A small push button in the front cover of a switch lets the user test its tripping. Depths are from the cover's front face, and sideways sizes from the button's axis.

- The cover has a round hole, 4.7 mm in diameter and 4.7 deep.
- Below it a slot runs on to 7.4 deep, from -1.72 to +1.52 in x and from -1.55 to +0.15 in y. Behind the slot there is free room on the +x side.
- The trip lever waits 14.8 deep, under x -2.8 to +0.7.
- The button must push the lever 3.3 mm with up to 20 N, and be flush at rest.
- It goes in from the front by hand and must not fall out.
- The lever returns it.

Fitted from the front and kept in without another piece: that asks for a snap, so the button is injection moulded in glass-filled polyamide. A round head, 4.4 mm in diameter and 1.4 thick, guides in the hole and bottoms after 3.3 mm.

Two legs pass the slot. The long one, 1.6 x 1.4 mm, reaches the lever; 20 N on its stepped end, 0.8 x 1.4 mm, is only 18 MPa. The short one is 0.8 mm thick and carries a barb that catches behind the slot. It bends 0.33 mm on the way in. Over its 6 mm length that strains it by about 1 %. The 0.6 mm gap between the legs gives it room to bend.

Both legs have one flat outline of constant thickness, so the mould can part along their side and needs no slide for the barb. A step at the long leg's end leaves a place for a sunk gate.

CAD program (build123d, mm):

```python
"""Test button, on its own axis. Z points out of the cover, whose front face is at z = 94; TRIP_PIVOT.Y is the z of the lever's pivot."""

from build123d import *

SURROUND_FACE = 94
BUTTON_D = 4.4
BUTTON_BACK = 92.6
BUTTON_CATCH = 86.6
BUTTON_LEG = 1.4
TRIP_PIVOT = Vector(-48, 77.5)
LEVER_HALF = 1.7


def peg(d, z0, z1):
    with BuildPart() as part:
        with BuildSketch(Plane.XY.offset(z0)):
            Circle(d / 2)
        extrude(amount=z1 - z0)
    return part.part


foot = TRIP_PIVOT.Y + LEVER_HALF
with BuildPart() as button:
    add(peg(BUTTON_D, BUTTON_BACK, SURROUND_FACE))
    chamfer(button.edges().sort_by(Axis.Z)[-1], 0.3)
    with BuildSketch(Plane.XZ):  # a leg for the trip lever, and a barb that keeps the button in the cover
        Polygon((-1.6, BUTTON_BACK), (-1.6, foot + 0.6), (-0.8, foot + 0.6), (-0.8, foot), (0, foot), (0, BUTTON_BACK), align=None)
        Polygon((0.6, BUTTON_BACK), (0.6, BUTTON_CATCH - 1.6), (1.3, BUTTON_CATCH - 1.6), (1.85, BUTTON_CATCH - 0.3), (1.85, BUTTON_CATCH),
                (1.4, BUTTON_CATCH), (1.4, BUTTON_BACK), align=None)
    extrude(amount=BUTTON_LEG)

result = button.part
```
